This link joins a robot's shoulder to its elbow and houses the elbow drive. Datum: elbow axis z, from the elbow's Ø90 face, which turns 0.5 mm clear of this link's open mouth; x points to the shoulder, whose axis is 280 mm away. The mouth has zero marks at 0° and 180°.

The drive enters from z = 0. It is Ø83.96 up to z = 52, where it stops, and Ø69 beyond. Its end face takes twelve M3 screws on Ø76 from 0° and has a Ø3 dowel at 165°. A sealing sleeve, Ø85.95 × 5, sits from z = 10.5. A Ø90 cap closes z = 112.5; its brim and gasket, up to Ø87.4, go 2.5 deep, and its four M2.5 stand on Ø82 at 45°.

The shoulder's Ø89.6 face lies at x = 226, centred on z = 60. It has a Ø44 bore, a Ø3 dowel on Ø76, 15° from +z toward +y, and four M5 on Ø58, at 45° to z, that converge into this part at 30°. A cable bush, Ø36, sits in that end.

Peak load is 105 N m bending with 15 N m twist; with this link upright and the forearm out level, the base drive's peak puts up to 105 N m of twist through it. Dust and spray; 1,000 a year.

Barrel and tube are one piece, so the tube's only seam is at the shoulder. The tube's hollow is wider than its Ø36 end opening and a steel core could not leave it. I therefore cast A356 round a sand core in a gravity die, then mill three ends and paint.

The tube is Ø89.6 with a 4.8 mm wall. Its section modulus is about 25,700 mm³, so 105 N m of bending gives only 4 MPa, and 105 N m of twist 2 MPa of shear; there is plenty in hand for stiffness.

A 6 mm ledge with a Ø70 throat stops the drive at z = 52 and lets its Ø69 body through. The screws go through this ledge from the cap end, and it runs on across the tube's opening as a web. The Ø84 bore leaves 3 mm of barrel wall.

At the shoulder a Ø43.96 spigot, 3 mm high, centres the link. The end wall is 10 mm thick, for the slanted M5 threads.

The model, in build123d:

```python
"""Upper arm."""

import math
from dataclasses import dataclass
from functools import cache
from build123d import *

UPPER_ARM = 280
LEAD = 0.4  # lead-in chamfer
PLAY = 0.04
PITCH = {2: 0.4, 2.5: 0.45, 3: 0.5, 4: 0.7, 5: 0.8, 6: 1}
CLEAR = {2: 2.4, 2.5: 2.9, 3: 3.4, 4: 4.5, 5: 5.5, 6: 6.6}
DOWEL_D = 3
DOWEL_SLIP = 3.03
DOWEL_OUT = 3.5
SEAM, BLEND, NECK_STEP = 0.5, 5, 0.2  # gap at a turning seam; radius at the neck's root; neck under barrel
MARK_D, MARK_DEEP, MARK_LONG = 1.5, 0.5, 3  # zero marks
WALL, CAP_WALL, CORE_R, STOCK = 5, 3.5, 1.6, 1.5  # cast walls, their inside corners, and machining stock in cored bores
SOCKET_T = 8
SPIGOT_T, SPIGOT_H, SPIGOT_WALL = 10, 3, 4  # end wall of a tube
LEDGE_T, LEDGE_SKIN, SPOT_D = 5, 1, 6.6  # ledge that carries a joint's stack
LINK_SCREW = 5
SLANT = 30
QUARTERS = range(45, 360, 90)
CAP_SCREW_IN = 4
BRIM_T = 1.5
RING_THREAD = 5
RIM = 1.2
GASKET_SET = 1
RECESS = BRIM_T + GASKET_SET
LUG_R, LUG_H = 4.5, 9.5
FLANGE_GAP = 0.3
RUN_GAP = 0.5
SEAM_GROOVE_DEEP = 1.5
SLEEVE_STEP, SLEEVE_T, SLEEVE_H = 0.1, 0.9, 5  # hard anodised wear sleeve under the seam ring's lip
CAM_IN = 0.5
CAM_BITE = 3
SEAL_W = 4
BEARING_W = 4
TUBE_SEAL_W = 3
PLATE_RIM = 4.5
PLATE_WEB = 6
CARRIER_FLANGE = 12.5
CARRIER_BACK = 5.5
WINDING = 3.5
TRACK_STEP = 5.5
READER = 5
READER_H = 5
READ_GAP = 0.5
HOOD_PILOT = 1.5
HOOD_WEB = 2
HOOD_BOSS = 1.5
BOARD_T = 1.6


@dataclass(eq=False)
class Size:
    """One joint size. Heights run along the axis from the output face toward the cap; the neck points along +x."""

    name: str
    d: float  # housing
    length: float
    neck_z: float
    neck_x: float
    pilot: float
    link_circle: float
    screws: int
    circle: float
    ledge_turn: float
    carrier_turn: float
    stack_dowel_angle: float
    ratio: int
    seam_groove: float
    main_bearing: tuple  # from and to
    race: float
    gear_top: float
    cup: float
    spline_d: float
    spline_t: float
    spline_circle: float
    spline_screws: int
    spline_o_ring: float
    tube: float
    nose: float
    seal_d: float
    cam_bore: float
    cam_h: float
    front: tuple  # bearings: name, bore, outside
    rear: tuple
    top: tuple
    hub: float
    stator_d: float
    stator_long: float
    rotor_d: float
    carrier_d: float
    carrier_pilot: float
    brake_d: float
    brake_h: float
    brake_circle: float
    board_circle: float

    def __post_init__(s):
        s.r = s.d / 2
        s.neck_r = s.r - NECK_STEP
        s.bore, s.ledge_bore = s.d - 6, s.carrier_d + 1
        s.rim, s.sleeve_bore = s.bore - 2 * FLANGE_GAP, s.bore + 2 * SLEEVE_STEP
        s.groove_d, s.sleeve_d, s.sleeve_z = s.rim - 2 * SEAM_GROOVE_DEEP, s.sleeve_bore + 2 * SLEEVE_T, s.seam_groove - 0.5
        step = 360 / s.screws
        s.output_angles = [k * step for k in range(s.screws)]
        s.spline_angles = [k * 360 / s.spline_screws for k in range(s.spline_screws)]
        s.ledge_angles, s.carrier_angles = [s.ledge_turn + a for a in s.output_angles], [s.carrier_turn + a for a in range(0, 360, 90)]
        s.dowel_angle = step / 2
        s.seat_d = s.link_circle + 2 * LINK_SCREW
        s.cap_circle = s.d - 2 * CAP_SCREW_IN
        s.tube_bore, s.tube_seat, s.ring_seat, s.shaft_bore = s.top[1] - 2, s.tube - 2, s.tube - 1, s.tube + 1
        s.cam_circle, s.hub_flats, s.shaft_tip = (s.nose + s.cam_bore) / 2, s.hub - 1, s.shaft_bore + 2
        s.cam_top = s.gear_top - CAM_IN
        s.cam_z, s.cam_screw = s.cam_top - s.cam_h, s.cam_h + CAM_BITE
        s.shaft_foot = s.cam_z + TUBE_SEAL_W
        s.lead_r, s.coil_room = s.brake_d / 2 + 2, s.board_circle - 3
        s.hood_bore, s.hood_circle, s.hood_boss = s.brake_d + 2, s.carrier_d - 6, s.top[2] + 2 * HOOD_BOSS
        s.board_d, s.board_bore = s.carrier_d - 1, s.top[1] + 1
        s.output_track = (s.hood_boss + READER) / 2 + 1
        s.motor_track = s.output_track + TRACK_STEP
        s.spline_z, s.plate_top, s.front_z = s.gear_top - s.spline_t, s.gear_top + PLATE_RIM, s.gear_top + SEAL_W + 1
        s.ledge = s.plate_top + CARRIER_FLANGE
        s.ledge_top = s.ledge + LEDGE_T + LEDGE_SKIN
        s.stator_z = s.gear_top + PLATE_WEB + 1
        s.stack = (s.stator_z + WINDING, s.stator_z + s.stator_long - WINDING)
        s.rear_z = s.stator_z + s.stator_long + 1
        s.back = s.rear_z + CARRIER_BACK
        s.hood_z, s.hub_z, s.brake_top = s.back - HOOD_PILOT, s.back + 0.5, s.back + s.brake_h
        s.tip_z, s.shaft_end = s.brake_top - 1.5, s.brake_top + 2.5
        s.tube_step, s.track_top = s.brake_top + 3, s.brake_top + 6
        s.top_z = s.track_top + RUN_GAP
        s.web_top, s.tube_end = s.top_z + HOOD_WEB, s.top_z + BEARING_W
        s.board_z = s.track_top + READ_GAP + READER_H
        s.board_top = s.board_z + BOARD_T
        s.bracket_x = s.board_circle / 2 * math.cos(math.radians(QUARTERS[0]))
        s.neck = Location(Plane((s.neck_x, 0, s.neck_z), x_dir=(0, 0, 1), z_dir=(1, 0, 0)))


LARGE = Size("Large", d=90, length=112.5, neck_z=60, neck_x=54, pilot=44, link_circle=58, screws=12, circle=76, ledge_turn=0, carrier_turn=45, stack_dowel_angle=165,
             ratio=120, seam_groove=11, main_bearing=(13, 21), race=66, gear_top=35, cup=50, spline_d=70, spline_t=7.5, spline_circle=62, spline_screws=16, spline_o_ring=54,
             tube=15, nose=30, seal_d=37, cam_bore=21, cam_h=13, front=("6705", 25, 32), rear=("6704", 20, 27), top=("6701", 12, 18), hub=19.5,
             stator_d=64, stator_long=22, rotor_d=38, carrier_d=69, carrier_pilot=70, brake_d=50, brake_h=13, brake_circle=43, board_circle=62)
UPPER_ARM_END = Pos(UPPER_ARM, 0, 0) * Rot(0, 0, 180) * LARGE.neck
HERE = Location()
STANDING = (Align.CENTER, Align.CENTER, Align.MIN)
CUT = Mode.SUBTRACT


def polar(r, angle):
    return r * math.cos(math.radians(angle)), r * math.sin(math.radians(angle))


def around(circle, angles, z=0, on=HERE):
    """Places on a circle of that diameter."""
    return [on * Pos(*polar(circle / 2, a), z) for a in angles]


def chamfered(profile):
    """Corners (diameter, z) or (diameter, z, chamfer) as plain (radius, z) points."""
    corners, points = [Vector(p[0] / 2, p[1]) for p in profile], []
    for k, (p, c) in enumerate(zip(profile, corners)):
        beside = corners[k - 1], corners[(k + 1) % len(corners)]
        points += [c + (n - c).normalized() * p[2] for n in beside] if len(p) > 2 else [c]
    return [(p.X, p.Y) for p in points]


def turned(profile, mode=Mode.ADD, on=HERE):
    """Revolves a closed profile about z."""
    with BuildSketch(Plane(on * Plane.XZ.location)) as section:
        Polygon(*chamfered(profile), align=None)
    revolve(section.sketch, on.z_axis, mode=mode)


def holes(places, d, depth):
    """Plain holes from each place along its z; a negative depth goes down."""
    with Locations(*[p * Pos(0, 0, min(depth, 0)) for p in places]):
        Cylinder(d / 2, abs(depth), align=STANDING, mode=CUT)


def countersinks(places, d):
    with Locations(*places):
        Cone(d / 2, 0, d / 2, align=STANDING, mode=CUT)


def tap_drill_depth(d, depth):
    return abs(depth) + 1.6 * PITCH[d]


def blind_threads(places, d, depth):
    holes(places, d, depth)
    holes(places, d - PITCH[d], math.copysign(tap_drill_depth(d, depth), depth))


def face_off(on, r, way, marks=()):
    """Machines a shell's end: all beyond the face goes (way: that side of z), the edge is broken and zero marks are cut."""
    turned([(0, 0), (2 * (r - LEAD), 0), (2 * (r + 1), -way * (1 + LEAD)), (2 * (r + 1), way * 12), (0, way * 12)], CUT, on)
    if marks:
        holes(around(2 * (r - MARK_DEEP) + MARK_D, marks, 0, on), MARK_D, -way * MARK_LONG)


def dowel_hole(s, on, d, depth):
    reamed(around(s.circle, [s.dowel_angle], 0, on), d, depth)


def reamed(places, d, depth):
    holes(places, d, depth)
    holes(places, round(d) - 0.2, depth + math.copysign(0.6, depth))


def slanted(s, on):
    """Where a neck's link screws cross its face; z runs along each screw into the tube."""
    return [p * Rot(0, math.copysign(SLANT, -polar(1, a)[0]), 0) for p, a in zip(around(s.link_circle, QUARTERS, 0, on), QUARTERS)]


def link_spigot(s, on):
    """The end of a tube that enters a neck."""
    d = 2 * s.neck_r
    turned([(0, -SPIGOT_H), (s.pilot - PLAY, -SPIGOT_H, LEAD), (s.pilot - PLAY, 0), (d - 2 * LEAD, 0), (d + 2, 1 + LEAD), (d + 2, -9), (0, -9)], CUT, on)
    dowel_hole(s, on, DOWEL_SLIP, DOWEL_OUT + 1)


def slanted_threads(s, on):
    holes([p * Pos(0, 0, -2) for p in slanted(s, on)], LINK_SCREW, SPIGOT_T + 6)


@cache
def tee_skin(s, reach, more):
    """Barrel and neck blended into one body, each end longer by more."""
    with BuildPart() as skin:
        with Locations((0, 0, -more)):
            Cylinder(s.r, s.length + 2 * more, align=STANDING, rotation=(0, 0, 180))
        with BuildSketch(Plane((0, 0, s.neck_z), x_dir=(0, 0, 1), z_dir=(1, 0, 0))):
            Circle(s.neck_r)
        extrude(amount=reach + more)
        fillet([e for e in skin.edges() if e.geom_type not in (GeomType.LINE, GeomType.CIRCLE)], BLEND)
    return skin.part


@cache
def tee_room(s, flange_x, way_d, out_x, more):
    """The cored hollow of a T housing; it runs out through the barrel's ends and the neck's flange."""
    low, high, web_end = s.ledge - LEDGE_SKIN, s.ledge_top, s.neck_x - SOCKET_T
    mouth, throat, top = s.bore - 2 * STOCK, s.ledge_bore - 2 * STOCK, s.d - 2 * CAP_WALL
    neck = Plane((0, 0, s.neck_z), x_dir=(0, 0, 1), z_dir=(1, 0, 0))
    with BuildPart() as room:
        with BuildSketch(neck):
            Circle(s.r - WALL)
            with Locations(((low + high) / 2 - s.neck_z, 0)):  # the ledge runs on into the neck as a web
                Rectangle(high - low, s.d, mode=CUT)
            fillet(vertices().filter_by(lambda v: abs(v.Y) > 1), CORE_R + 0.5)
        extrude(amount=web_end)
        if flange_x > web_end:
            with BuildSketch(neck.offset(web_end)):
                Circle(s.r - WALL)
            extrude(amount=flange_x - web_end)
        fillet(room.edges().group_by(Axis.X)[-1], CORE_R)
        turned([(0, -more), (mouth, -more), (mouth, low), (throat, low), (throat, high), (top, high, 1), (top, s.length + more), (0, s.length + more)], on=Rot(0, 0, 180))
        with BuildSketch(neck.offset(flange_x)):
            Circle(way_d / 2)
        extrude(amount=out_x + more - flange_x)
        with BuildSketch(Plane.XY.offset(s.length - LUG_H)):  # lugs for the cap's screws
            with PolarLocations(s.cap_circle / 2 + LUG_R, len(QUARTERS), QUARTERS[0]):
                SlotCenterToCenter(2 * LUG_R, 2 * LUG_R)
            Circle(s.r - 0.5, mode=Mode.INTERSECT)
        extrude(amount=LUG_H + 1, mode=CUT)
    return room.part


def upper_arm_room(more):
    end = UPPER_ARM_END.position.X
    return tee_room(LARGE, end - SPIGOT_T, LARGE.pilot - 2 * SPIGOT_WALL, end, more)


def barrel_seats(s, clock=0):
    """What is machined in the barrel."""
    module, sleeve_top = Rot(0, 0, clock), s.sleeve_z + SLEEVE_H
    face_off(Pos(0, 0, SEAM), s.r, -1, marks=(0, 180))
    face_off(Pos(0, 0, s.length), s.r, 1)
    turned([(0, SEAM), (s.sleeve_d + 2 * LEAD, SEAM), (s.sleeve_d, SEAM + LEAD), (s.sleeve_d, sleeve_top), (s.bore, sleeve_top, LEAD), (s.bore, s.ledge), (s.ledge_bore, s.ledge, LEAD),
            (s.ledge_bore, s.ledge + 2 * LEDGE_T), (0, s.ledge + 2 * LEDGE_T)], CUT, Rot(0, 0, 180))
    holes(around(s.circle, s.ledge_angles, s.ledge, module), CLEAR[3], LEDGE_T)
    holes(around(s.circle, s.ledge_angles, s.ledge + LEDGE_T, module), SPOT_D, 2 * LEDGE_SKIN)
    dowel = around(s.circle, [s.stack_dowel_angle], s.ledge, module)
    holes(dowel, DOWEL_SLIP, LEDGE_T + 2 * LEDGE_SKIN)
    countersinks(dowel, DOWEL_D + 2 * LEAD)
    holes([Pos(0, 0, s.length)], s.d - 2 * RIM, -RECESS)
    blind_threads(around(s.cap_circle, QUARTERS, s.length - RECESS), 2.5, -RING_THREAD)


with BuildPart() as part:
    add(tee_skin(LARGE, UPPER_ARM_END.position.X + SPIGOT_H, 1))
    add(upper_arm_room(5), mode=CUT)
    barrel_seats(LARGE)
    link_spigot(LARGE, UPPER_ARM_END)
    slanted_threads(LARGE, UPPER_ARM_END)

result = part.part
```
